A corner pipe in a high-vacuum line, of stainless tube 107.95 mm across with a 2 mm wall, must be joined to a valve so that it can be taken off again. The valve ends in a CF100 flange to ISO 3669: 152 mm across, a copper gasket in a recess of 120.6 mm, and sixteen M8 threads on a circle of 130.3 mm; the tube's end lies 8 mm behind the joint's face. The joint may reach 120 °C during bakes and must add no restriction to the tube's bore, and 30 are needed a year.

The mating flange decides the front: 152 mm outside, a recess of 120.6 mm, and a knife edge at 115.3 mm that bites into the copper. The other side is tapped, so this one has sixteen clear holes of 8.4 mm for M8 screws put in from behind. A thickness of 20 mm keeps the rim stiff between them.

The back is mine to shape. A socket of 108.05 mm, 12 mm deep, takes the tube with 0.1 mm of play and holds it square for welding. The remaining 8 mm is bored to 103.95 mm, the same as the tube, so the gas meets no step between the two. It also keeps the weld at the tube's end nearly 7 mm below the gasket's recess. The gasket itself still misses the brief: a standard one is 101.8 mm inside, so it stands 1.1 mm into the bore all round and takes 4% of its area. To leave the bore clear, the gaskets must be ordered 104 mm inside.

It is 304, like the tube it is welded to. The socket is turned first, then the knife edge; the holes are drilled on the mill.

The part in OpenSCAD (millimetres):

```openscad
// Corner flange.

$fn = 180;

// CF100, ISO 3669
CF_D = 152;
CF_T = 20;
CF_PCD = 130.3;
CF_BOLTS = 16;
CF_HOLE = 8.4;

CF_WALL = 120.6;
CF_KNIFE = 115.3;
CF_TIP = 0.65;
CF_FLOOR = 1.2;
CF_SOCKET = 12;
CF_SLOPE = tan(20);
CF_ROOT_FLAT = 0.6;  // the tool's tip leaves a flat at the foot of the knife
CF_ROOT = CF_TIP + ((CF_WALL - CF_KNIFE) / 2 - CF_ROOT_FLAT) * CF_SLOPE;
CF_LAND = CF_T - CF_SOCKET;  // from a flange's face to its tube's end
BIG_PIPE = 107.95;
PIPE_WALL = 2;
WELD_PLAY = 0.1;
eps = 0.01;

pipe = BIG_PIPE;
hole = CF_HOLE;

// Places its children on a bolt circle, straddling the axes.
module bolt_circle(d, count) {
    for (k = [0 : count - 1])
        rotate([0, 0, (180 + 360 * k) / count])
            translate([d / 2, 0, 0])
                children();
}

// Holes along z.
module holes(d, z0, z1) {
    translate([0, 0, z0 - eps])
        cylinder(d = d, h = z1 - z0 + 2 * eps);
}

// Profile of the CF100 recess, which leaves the knife, in an upward face.
module knife_edge(face) {
    translate([0, face])
        polygon([
            [0, eps],
            [CF_WALL / 2, eps],
            [CF_WALL / 2, -CF_ROOT],
            [CF_WALL / 2 - CF_ROOT_FLAT, -CF_ROOT],
            [CF_KNIFE / 2, -CF_TIP],
            [CF_KNIFE / 2 - 0.2, -CF_FLOOR],
            [0, -CF_FLOOR]
        ]);
}

// Profile of (radius, z) of the flange and its tube socket.
module blank() {
    polygon([
        [pipe / 2 - PIPE_WALL, 0],
        [CF_D / 2 - 1, 0],
        [CF_D / 2, -1],
        [CF_D / 2, 1 - CF_T],
        [CF_D / 2 - 1, -CF_T],
        [(pipe + WELD_PLAY) / 2, -CF_T],
        [(pipe + WELD_PLAY) / 2, -CF_LAND],
        [pipe / 2 - PIPE_WALL, -CF_LAND]
    ]);
}

module flange() {
    difference() {
        rotate_extrude()
            difference() {
                blank();
                knife_edge(0);
            }
        bolt_circle(CF_PCD, CF_BOLTS)
            holes(hole, -CF_T, 0);
    }
}

flange();
```
